Three fingers of a robot hand each stand on one of these. It holds the finger's actuator and knuckle, and lets the finger yield sideways. 150 a year.

Datum: the actuator's rear pin line, with y measured from the palm face, z toward the fingertip. Finger pins are 3 × 14, run along x and go in from +x; their last 2.1 mm are barbed to 3.15. Sizes in mm.

- Actuator: rear lug 5 thick at y = −5.5, z = 0. Its rod acts at (−9.5, 61.4) and pulls 18 N. A lead with a plug of 2.4 × 8.2 mm comes down out of its foot at y = 5, behind the lug, and runs backward at z = 0.
- Knuckle: 3 mm pin at (2.6, 52.8), for a tongue 8.9 wide and 4.5 in radius.
- A link 3 thick, with a 3.8 mm spring in it, hangs on a 3 mm pin at (3.8, 61.8).
- Sideways pivot: 3 mm pin along y at z = −7, fixed in the palm, between faces at y = 3 and 16.05. Travel −2° to 3°.
- A centring spring, 4 in diameter and 7 long, lies along x in the palm's top edge at (19.5, 27). At x = 0 that edge is at z = 31, and the palm's ledge under the heel at z = −3.5. Both rise toward −x, by 2°, 3.5° and 5° on the three fingers, which are fanned out; the −2° of travel adds to this.
- The fingertip is pushed back with 2.4 N at z = 121. Side knocks there reach 8 N.
- Neighbouring fingers: 17 mm pitch.

The carrier is a C: a rear fork, a spine behind the actuator and a knuckle fork. I print it in PETG on its side, so the layers follow the C and the finger's pin holes stand upright. 

The rod's pull and the push at the tip partly cancel in the spine. About 60 N mm is left at the heel and 190 N mm near the knuckle, so the spine grows from 5 to 6.5 mm. At 14 mm width that gives 1.9 MPa.

The knuckle slot is 9.4 mm wide for 0.25 mm of play each side. Above it a horn holds the link's pin, with a 4.2 mm slot that also clears the spring. A 4.4 mm slot through the spine passes the plug edgewise.

Below the heel, a tongue turns on the sideways pin. A hook reaches over the palm's edge and drops a forked blade, 12 mm wide, over the centring spring. Its sides meet the palm at the ends of travel, where a knock puts 8 × 128/34 = 30 N on one of them.

CAD program (CadQuery, mm):

```python
"""Finger carrier."""

import math
import cadquery as cq

TIGHT, FREE = 2.97, 3.1  # reamed: a press fit in both cheeks of a fork, free in a tongue
BARB_SEAT_D, BARB_SEAT_L = 3.08, 2.2  # reamed under the barbs in a finger's thin eyes, which a deeper bite would split between the layers
LEAD_IN = 0.3
SIDE_PLAY = 0.25
LUG_R = 2.8
LUG_SLOT = 5.6
FINGER_W = 14
FORK_SLOT, LINK_SLOT = 9.4, 4.2
REAR = (-5.5, 0)
KNUCKLE = (2.6, 52.8)
LINK_ROOT = (3.8, 61.8)  # nearly over the knuckle, so that the middle joint starts slowly and an open finger is strong
CARRIER_BACK, SPINE_T, HEEL_T = 15.8, (5, 6.5), 5  # the spine thickens toward the knuckle
FORK_R, FORK_FOOT, FORK_FLOOR, HORN_R = 6.2, 42.7, 46.2, 3.2
HORN_HEEL = (CARRIER_BACK - HORN_R, 58.5)
FORK_FRONT = KNUCKLE[0] - FORK_R
KNUCKLE_TONGUE_R = 4.5
CHEEK_FLAT = 67
PLUG_WAY = 9  # room for a servo plug with its key
LEAD_SLOT_W, LEAD_SLOT_Z = 4.4, (-1.2, HEEL_T / 2 + PLUG_WAY)  # the plug passes straight over the heel, edgewise
SPREAD_OD = 4
SPREAD_FITTED = 7
SPREAD_SPRING_Y = 19.5
SPREAD_SPRING_Z = 27
SPREAD_POCKET = SPREAD_OD + 0.3
BLADE_W, BLADE_T, BLADE_FOOT, HOOK_Z = 12, 1.5, 23.8, (32.2, 35)
SPREAD_DROP = 7
SPREAD_TONGUE_R = 3.6
BRIDGE_T = 3


def both_sides(*corners):
    """The corners of one side, then their mirror images about u = 0."""
    return [*corners, *((-u, v) for u, v in reversed(corners))]


def block(x, y, z):
    """A box between limits; a single number is a width about zero."""
    spans = [(-s / 2, s / 2) if isinstance(s, (int, float)) else s for s in (x, y, z)]
    return cq.Workplane().box(*(abs(s[1] - s[0]) for s in spans)).translate(tuple(sum(s) / 2 for s in spans))


def about(centre, width):
    return centre - width / 2, centre + width / 2


def facing(y):
    """The x-z workplane at depth y; it extrudes toward the palm side."""
    return cq.Workplane("XZ", origin=(0, y, 0))


def carrier_body():
    """Rear fork, spine and knuckle fork."""
    slot_back = KNUCKLE[0] + KNUCKLE_TONGUE_R + 0.5
    spine_top = (CARRIER_BACK - SPINE_T[1], FORK_FOOT)
    spine_foot = (CARRIER_BACK - SPINE_T[0], HEEL_T / 2)
    body = (
        cq.Workplane("YZ")
        .polyline([
            (REAR[0], -HEEL_T / 2), (CARRIER_BACK, -HEEL_T / 2), (CARRIER_BACK, HORN_HEEL[1]), HORN_HEEL,
            LINK_ROOT, (LINK_ROOT[0] - HORN_R, LINK_ROOT[1]), (LINK_ROOT[0] - HORN_R, KNUCKLE[1]),
            (FORK_FRONT, KNUCKLE[1]), (FORK_FRONT, FORK_FOOT), spine_top, spine_foot, (REAR[0], HEEL_T / 2),
        ])
        .close()
        .extrude(FINGER_W / 2, both=True)
        .edges(cq.selectors.NearestToPointSelector((0, *spine_top))).fillet(1.5)
        .edges(cq.selectors.NearestToPointSelector((0, *spine_foot))).fillet(1)
    )
    for pivot, radius in ((REAR, LUG_R), (KNUCKLE, FORK_R)):
        body = body.union(cq.Workplane("YZ").moveTo(*pivot).circle(radius).extrude(FINGER_W / 2, both=True))
    fork_slot = (
        facing(slot_back)
        .center(0, FORK_FLOOR + 10)
        .rect(FORK_SLOT, 20)
        .extrude(2 * FORK_R)
        .edges("|Y").fillet(1.2)
    )
    # horn for the link's root pin
    heading = math.degrees(math.atan2(HORN_HEEL[1] - LINK_ROOT[1], HORN_HEEL[0] - LINK_ROOT[0]))
    horn = (
        cq.Workplane("YZ")
        .center((LINK_ROOT[0] + HORN_HEEL[0]) / 2, (LINK_ROOT[1] + HORN_HEEL[1]) / 2)
        .slot2D(math.dist(LINK_ROOT, HORN_HEEL) + 2 * HORN_R, 2 * HORN_R, heading)
        .extrude(FINGER_W / 2, both=True)
    )
    return (
        body.cut(fork_slot)
        .union(horn)
        .cut(block(LINK_SLOT, (FORK_FRONT, CARRIER_BACK), (KNUCKLE[1], CHEEK_FLAT)))
        .cut(block(LUG_SLOT, (REAR[0] - 4, REAR[0] + 3.4), 2 * HEEL_T))
        .cut(block(LEAD_SLOT_W, (2.5, CARRIER_BACK), LEAD_SLOT_Z))
    )


front = BRIDGE_T + SIDE_PLAY

# tongue for the spread pin
tongue_end = (
    facing(CARRIER_BACK)
    .center(0, -SPREAD_DROP)
    .circle(SPREAD_TONGUE_R)
    .extrude(CARRIER_BACK - front)
    .edges("%CIRCLE").chamfer(LEAD_IN)
)
tongue = block(2 * SPREAD_TONGUE_R, (front, CARRIER_BACK), (-SPREAD_DROP, -HEEL_T / 2)).union(tongue_end)

# hook over the palm's top edge; its forked blade takes the spread spring and runs between the stops
blade_y, notch, notch_top = about(SPREAD_SPRING_Y, BLADE_T), SPREAD_FITTED / 2, SPREAD_SPRING_Z + SPREAD_POCKET / 2
blade = (
    facing(blade_y[1])
    .polyline(both_sides((notch, notch_top), (notch, BLADE_FOOT + 1.2), (notch + 0.6, BLADE_FOOT),
                         (BLADE_W / 2 - 0.5, BLADE_FOOT), (BLADE_W / 2, BLADE_FOOT + 1), (BLADE_W / 2, HOOK_Z[0])))
    .close()
    .extrude(BLADE_T)
)
hook = block(BLADE_W, (CARRIER_BACK, blade_y[1]), HOOK_Z).union(blade)

carrier = carrier_body().union(tongue).union(hook)

# finger pins, from the +x side; the wider first step takes the barbs and the shank is pressed in beyond it
carrier = (
    carrier.copyWorkplane(cq.Workplane("YZ", origin=(FINGER_W / 2, 0, 0)))
    .pushPoints([REAR, KNUCKLE, LINK_ROOT])
    .cskHole(TIGHT, TIGHT + 2 * LEAD_IN, 90, FINGER_W)
    .pushPoints([REAR, LINK_ROOT])
    .hole(BARB_SEAT_D, BARB_SEAT_L)
)

# spread pin
carrier = (
    carrier.copyWorkplane(facing(front))
    .pushPoints([(0, -SPREAD_DROP)])
    .cskHole(FREE, FREE + 2 * LEAD_IN, 90, CARRIER_BACK - front)
)

result = carrier
```
